A ball screw runs down the middle of a router's bed, and chips fall on it from above. A cover shields it. This part is one half of the cover, from the bed's middle to one end; it meets its twin at the middle.

Heights are from the top edge of the bed's end plate, sideways sizes from the screw's axis.
- Rests only on the end plate: 10 mm thick, its middle 1,195 mm from the bed's middle, top edge out to ±300 mm, M4 threads at ±230 mm.
- A bar that links screw and table travels below it, top at -17 mm. Screw heads on the bar reach -9 mm within ±52 mm.
- The bar's uprights pass outside, inner faces at ±326 mm.
- The table's frame passes above at +34 mm. Two grease tubes cross under it, and reach down to +25 mm.
- Carries its own weight and chips.
- 40 a year.

The two halves together span about 2.4 m with no support between, in a slot 42 mm high between the bar and the grease tubes. A flat sheet with small lips would sag onto the moving bar, so the section needs depth.

I bend 2 mm DC01 sheet with a raised middle, 290 mm wide and 18 mm high. This stiffens the span and gives the screw heads more room. Its top stays 14 mm under the table's frame and 5 mm under the grease tubes. The outer edges turn down 10 mm at ±320 mm, inside the uprights, and shed chips past the screw. They stay 9 mm above the bar. The joined cover weighs 26 kg. It sags an estimated 2 mm by itself and 4 mm with as much weight again in chips, still to be measured, which leaves 5 mm for chips on the bar.

The half is 1,200 mm long and ends flush with the end plate's outer face. Two 4.5 mm holes take its M4 screws. The sheet is laser-cut, bent, welded to its twin and powder coated.

The part in OpenSCAD (millimetres):

```openscad
// Way cover. x runs from the bed's middle to its end; z = 0 is the upper face of the flat sheet
// beside the raised middle, 2 mm above the end plate's top edge.

$fn = 96;
eps = 0.01;

PLATE = 10;
SHEET = 2;
CLEAR_4 = 4.5;

BED_LENGTH = 2380;
WAY_HALF = 320;
WAY_RIDGE = 145;
WAY_RISE = 18;
WAY_LIP = 10;  // the cover sags between the bed's ends, and its lips stay clear of the bar that runs under them
WAY_TOP_SCREWS = [-230, 230];

// An outline that is symmetric about u = 0, from its right half.
function mirrored(half) =
    concat(half, [for (i = [len(half) - 1 : -1 : 0]) [-half[i][0], half[i][1]]]);

// The area under the cover's upper face, bends rounded; it runs on below the lips.
module envelope(t, r) {
    offset(r = r + t) offset(delta = -r - t)
        offset(r = -r) offset(delta = r)
            polygon(mirrored([
                [WAY_HALF, -2 * WAY_LIP],
                [WAY_HALF, 0],
                [WAY_RIDGE, 0],
                [WAY_RIDGE, WAY_RISE]
            ]));
}

// Section of the folded sheet, bent with the inside radius r.
module folded(t, r) {
    difference() {
        envelope(t, r);
        offset(r = -t) envelope(t, r);
        // open below the lips
        translate([-WAY_HALF - 1, -3 * WAY_LIP])
            square([2 * WAY_HALF + 2, 2 * WAY_LIP]);
    }
}

difference() {
    rotate([90, 0, 90])
        linear_extrude(height = BED_LENGTH / 2 + PLATE)
            folded(SHEET, SHEET);

    for (y = WAY_TOP_SCREWS)
        translate([(BED_LENGTH + PLATE) / 2, y, -SHEET - eps])
            cylinder(d = CLEAR_4, h = SHEET + 2 * eps);
}
```
